- Closes the rear of a camera housing on a robot's wrist and opens for service; 800 a year.
- The housing's edge is a rounded rectangle, 78 × 66 mm with 26 mm corners.
- A foam gasket, 3 mm thick when free, is stuck to the lid and must end up 2 mm thick.
- Datum: the lid's face on the gasket, measured from the rectangle's centre. Two M3 threads lie at ±7 mm across, 22 mm toward the arm, in a metal bracket whose face is 2 mm beyond the datum. A third lies on the centre line, 23.5 mm away from the arm, in a metal stay that ends at the datum.
- Screw heads: 5.5 mm across, 3 mm high, with a seal under them.
- The camera turns with the tool, and the lid's outside then passes the barrel of a wrist joint, 14.5 mm from the datum. The two must not touch.
- People touch it: no sharp edges, no proud screws.
- Splashes and dust; 0 to 50 °C.

Foam seals well only at a known squeeze, and a screw pulled on soft foam gives none. So the lid has to stop on metal. The boss for the two bracket screws stands 2 mm past the lid's face and lands on the bracket. The third boss ends level with the face, on the stay. Tightened home, the lid leaves exactly 2 mm for the gasket.

The shape is a shallow shell, 10 mm high, with 2.5 mm walls and a 9.5 mm rounded edge. It passes the wrist's barrel with 4.5 mm to spare. It suits injection moulding in PC-ABS of a V-0 grade, which is tough and flame retardant. The sides lean 2° and the wells 1°, so that it leaves the mould.

The screws sit in wells 6.5 mm wide with 2 mm floors, deep enough to sink the heads well below the surface. The two bracket screws share one long well. Left square, the mouths of the wells and the rim's outer edge would be sharp to the hand: about 70° at the single well's outer side, where it cuts the lid's rounded edge, and 88° at the rim. So both are rounded by 0.5 mm. The rim keeps 2 mm of flat for the gasket, and the mould parts where the rim's rounding begins.

CAD program (build123d, mm):

```python
"""Camera lid. The brief's datum lies at (0, -79, 10); the lid's outside faces -z, and the arm lies toward +y."""

from types import SimpleNamespace as Sizes
from build123d import *

CLEARANCE = {2: 2.4, 2.5: 2.9, 3: 3.4, 4: 4.5, 5: 5.5, 6: 6.6, 10: 11}  # ISO 273, medium
DRAFT = 1
WELL_FLOOR = 2
CAMERA = Sizes(y=-79, width=78, depth=66, corner=26, taper=2, top=0, split=12, front=103, wall=2.5, lid_edge=9.5, front_edge=1,
               bar_width=24, bar_back=-53, bar_front=-61, foot=34, foot_screws=29, dowels=(8.5, 16), lead_z=20.5, lead_hole=8, lead_way=10, leads=1.5,
               body=30, body_z=58, screws=(64, 82), lens=18, lamp=35, window=38, glass=1.5, end_screws=7,
               button=8, button_pitch=0.75, button_head=(13, 1.5), button_seal=5, coupler=(-91, 19), buttons=((-1, 38), (-1, 22), (1, 22)))
LID_GASKET = Sizes(free=3, fitted=2, width=4, inset=0.2)
LID_SEAM = CAMERA.split - LID_GASKET.fitted
LID_WELL = 6.5
LID_ROUND = 0.5  # at the wells' mouths and the rim's outer edge
STAY = Sizes(y=-102.5, length=90, thread=8, pad=7)  # ties the lid's far edge to the front wall of the housing
DOWN = (Align.CENTER, Align.CENTER, Align.MAX)


def facing(at, out):
    """The mouth of a hole, or the seat of a screw: z points out of the metal."""
    return Location(Plane(at, z_dir=out))


def bore(d, depth):
    Cylinder(d / 2, depth, align=DOWN, mode=Mode.SUBTRACT)


def camera_body(wall, lid):
    """Half of the camera housing, from its seam to the lens or to the lid's top; with a wall, the room in it."""
    depth = (LID_SEAM - CAMERA.top if lid else CAMERA.front - CAMERA.split) - wall
    with BuildPart() as body:
        with BuildSketch(Plane((0, CAMERA.y, LID_SEAM if lid else CAMERA.split), x_dir=(1, 0, 0), z_dir=(0, 0, -1 if lid else 1))):
            RectangleRounded(CAMERA.width - 2 * wall, CAMERA.depth - 2 * wall, CAMERA.corner - wall)
        extrude(amount=depth, taper=CAMERA.taper)
        fillet(body.edges().group_by(Axis.Z)[0 if lid else -1], max((CAMERA.lid_edge if lid else CAMERA.front_edge) - wall, 0.5))
    return body.part


def bar_screws(z, way):
    return [facing((side * CAMERA.end_screws, (CAMERA.bar_back + CAMERA.bar_front) / 2, z), (0, 0, way)) for side in (-1, 1)]


def stay_screw(z, way):
    return facing((0, STAY.y, z), (0, 0, way))


def lid_screws(depth=WELL_FLOOR):
    """Two go into the bracket, and one into the stay."""
    return [*bar_screws(CAMERA.split - depth, -1), stay_screw(LID_SEAM - depth, -1)]


def lid_wells(wall):
    """The wells for the lid's screws, or with a wall the bosses round them; these stop on bracket and stay, and set the gasket's squeeze."""
    left, right, far = lid_screws(WELL_FLOOR * (not wall))
    with BuildPart() as wells:
        with BuildSketch(Plane((left.position + right.position) / 2, x_dir=(1, 0, 0), z_dir=(0, 0, -1))):
            SlotCenterToCenter(2 * CAMERA.end_screws, LID_WELL + 2 * wall)
        extrude(amount=CAMERA.split - CAMERA.top + 1, taper=-DRAFT)
        with BuildSketch(Plane(far * Rot(0, 0, 90))):  # turned, so that the well's seam line keeps clear of where the lid's rounded edge begins
            Circle(LID_WELL / 2 + wall)
        extrude(amount=CAMERA.split - CAMERA.top + 1, taper=-DRAFT)
    return wells.part


def well_mouths(edges):
    """Those of the lid's edges that run round the wells in its outside."""
    reach, wells = LID_WELL / 2 + 0.5, ((CAMERA.end_screws, (CAMERA.bar_back + CAMERA.bar_front) / 2), (0, STAY.y))
    return [e for e in edges for half, y in wells if e.center().Z < 1 and abs(e.center().X) < half + reach and abs(e.center().Y - y) < reach]


def lid_seam():
    return Plane((0, 0, LID_SEAM), z_dir=(0, 0, -1))


def camera_lid_skin():
    with BuildPart() as skin:
        add(camera_body(0, True))
        fillet(skin.edges().group_by(Axis.Z)[-1], LID_ROUND)
        add(lid_wells(WELL_FLOOR).split(lid_seam(), Keep.BOTTOM))
        add(lid_wells(0), mode=Mode.SUBTRACT)
        fillet(well_mouths(skin.edges()), LID_ROUND)
        with Locations(*lid_screws()):
            bore(CLEARANCE[3], WELL_FLOOR)
    return skin.part


def camera_lid_room():
    with BuildPart() as room:
        add(camera_body(CAMERA.wall, True))
        add(lid_wells(WELL_FLOOR), mode=Mode.SUBTRACT)
    return room.part


with BuildPart() as lid:
    add(camera_lid_skin())
    add(camera_lid_room(), mode=Mode.SUBTRACT)

result = lid.part
```
